A signal light stands on a floor post beside a packing line, and a short pole joins the two.

The post ends at 840 mm above the floor and has a 6.35 mm cap on top, with a 22.4 mm hole through which the pole passes and where it is welded. The light's underside must be at 1,014 mm. The light has a socket 22.2 mm in diameter and 25 mm deep, clamped by one M6 set screw. It is 299 mm tall and weighs 0.44 kg. A 5 mm lead comes up inside the post and goes on into the light. People bump into it: allow 100 N at the light's top. Splashes; 30 a year.

Socket and heights settle the outside and the length: 22.2 mm tube, 199 mm long, from the post's end to the bottom of the socket. What remains open is the wall and the material.

I take 3.175 mm of stainless 304. A push of 100 N at the top acts 467 mm above the cap and bends the tube with 46.7 N m. Its section modulus is 797 mm³, so the stress is 59 MPa. The wall also gives the set screw something firm to press on. The 15.9 mm bore passes the 5 mm lead with ease.

The tube is sawn square from stock and deburred inside and out at both ends, so that it neither chafes the lead nor catches in the socket. It needs no further work. Stainless steel can be welded to the cap and left unpainted, so the light still slides on.

CAD program (FreeCAD, mm):

```python
"""Tower pole, upright: z = 0 is the post's end, 840 above the floor."""

import FreeCAD as App
import Part
from FreeCAD import Vector

TOWER_Z = 1014
POST_TOP = 840
POLE = 22.225

d = POLE
wall = 3.175
length = TOWER_Z + 25 - POST_TOP

pole = Part.makeCylinder(d / 2, length)
bore = Part.makeCylinder(d / 2 - wall, length + 2, Vector(0, 0, -1))

result = pole.cut(bore)
Part.show(result)
```
